Each foot of our robot track is a steel ledge, 20 mm thick and 180 mm wide, welded under a 100 × 120 mm box beam with 6 mm walls and 10 mm corner radii. The ledge sticks out 91 mm from the beam's side. A levelling screw pushes up on it with up to 5 kN, 51 mm out from the beam and midway along the ledge.

I need a brace between ledge and beam side, so that this load doesn't bend the beam's thin floor. There are two per foot, 76 mm either side of the screw.

Keep clear of the M16 nuts, 24 mm across flats, that stand 46 mm either side of the screw. A sheet cover lies over the beam's side, with openings 22 mm wide that reach 68 mm above the ledge's top.

Indoor workshop. 3,600 a year.

The screw's 5 kN at 51 mm puts 255 Nm into the joint. A triangular plate standing on the ledge carries it up into the beam's side wall.

S235, 8 mm thick, welds well to the ledge and is laser-cut. Tumbling then breaks its edges by 0.4 mm, because hands reach past them to the nuts; it needs no other work. It is 84 mm long, which stops 7 mm short of the ledge's edge, and 58 mm high, which stays below the top of the cover's opening. Because the beam's corner is rounded by 10 mm, and the plate's own tip by 2 mm, only 46 mm of that height bears on the wall. Two plates then give 2 × 8 × 46² / 6 = 5,640 mm³, so the stress is 45 MPa even if the ledge helps with nothing.

Both tips are cut blunt instead of running out to a feather edge, so the weld can go round them without burning them away. At 8 mm thick, the plate leaves 12 mm to the corners of the nearest nut, enough for a socket, and 7 mm on each side in the cover's opening.

The model, in FreeCAD:

```python
"""Gusset, drawn lying flat: x = 0 is the beam's side, y = 0 the ledge's top, and z runs along the beam."""

import math
import FreeCAD as App
import Part
from FreeCAD import Vector

GUSSET_T = 8
GUSSET = [(-2, 2, 2), (-2, 56, 2), (-10, 56, 2), (-82, 7, 2), (-82, 2, 2)]


def band(pegs):
    """For each peg: where the band meets it, the middle of its arc, and where the band leaves it."""
    leave = [math.atan2(b[1] - a[1], b[0] - a[0]) - math.acos((a[2] - b[2]) / math.dist(a[:2], b[:2])) for a, b in zip(pegs, pegs[1:] + pegs[:1])]
    arcs = []
    for (u, v, r), first, last in zip(pegs, leave[-1:] + leave, leave):
        turn = (last - first) % math.tau
        arcs.append([Vector(u + r * math.cos(first + turn * k), v + r * math.sin(first + turn * k), 0) for k in (0, 0.5, 1)])
    return arcs


def outline(pegs):
    arcs = band(pegs)
    edges = []
    for arc, after in zip(arcs, arcs[1:] + arcs[:1]):
        edges.append(Part.Arc(*arc).toShape())
        edges.append(Part.LineSegment(arc[2], after[0]).toShape())
    return Part.Face(Part.Wire(edges))


def plate(pegs, t):
    return outline(pegs).extrude(Vector(0, 0, t))


result = plate(GUSSET, GUSSET_T)
Part.show(result)
```
